The lower eye of a gas spring that lifts a press's head hangs on this pin, between two steel side plates. Distances run from the mid-plane, positive towards the far plate.

- Near plate: from −70.8 to −66 mm, hole 8.24 mm. Far plate: from 66 to 70.8 mm, hole 9.83 mm.
- The eye is 10 mm wide with a 9.73 mm bore and sits in the middle. Loose sleeves, bore 9.9 mm and outside 12.7 mm, fill the space on both sides out to ±64.3 mm.
- The spring pushes with 600 N extended; allow 800 N compressed. It cycles 80,000 times.
- The pin goes in from the far side once eye and sleeves are in place, and must not work out either way.
- 2,000 needed a year, for indoor use.

This is a beam loaded in the middle: 400 N × (68.4 − 2.5) mm = 26.4 Nm. On a 9.525 mm diameter that is 311 MPa, repeated at every stroke. Free-cutting steel would leave little in hand, so the pin is 42CrMo4, turned from bar and zinc plated.

The two hole sizes give the location. The near end is turned down to 7.938 mm, which leaves a shoulder that stops against the near plate's inner face. At the other end a groove 1.05 mm wide and 8 mm in diameter, starting 64.7 mm from the middle, takes a standard retaining clip. The clip sits in the gap between sleeve and far plate, and stops the pin backing out the way it came.

The groove lies close to the support, where the bending moment is only about 1.5 Nm. The pin is 141.5 mm long, flush with the plates, and has 0.5 mm chamfers for entry.

CAD program (FreeCAD, mm):

```python
"""Anchor pin."""

import FreeCAD as App
import Part
from FreeCAD import Vector

PLATE = 4.76
SIDE_IN = 66
SIDE_OUT = SIDE_IN + PLATE
SPRING_PIN_D = 9.525
PIN_D = 7.938
CLIP_Y, CLIP_GROOVE_W, CLIP_GROOVE_D = 64.7, 1.05, 8  # DIN 6799


def tube(d, bore, length):
    return Part.makeCylinder(d / 2, length).cut(Part.makeCylinder(bore / 2, length))


pin = Part.makeCylinder(PIN_D / 2, PLATE, Vector(0, 0, -SIDE_OUT))
# a shoulder stops it at the near plate, a clip at the far one
pin = pin.fuse(Part.makeCylinder(SPRING_PIN_D / 2, SIDE_IN + SIDE_OUT, Vector(0, 0, -SIDE_IN)))

end_edges = [e for e in pin.Edges if abs(abs(e.CenterOfMass.z) - SIDE_OUT) < 1e-4]
pin = pin.makeChamfer(0.5, end_edges)
pin = pin.cut(tube(SPRING_PIN_D + 1, CLIP_GROOVE_D, CLIP_GROOVE_W).translated(Vector(0, 0, CLIP_Y)))

result = pin
Part.show(result)
```
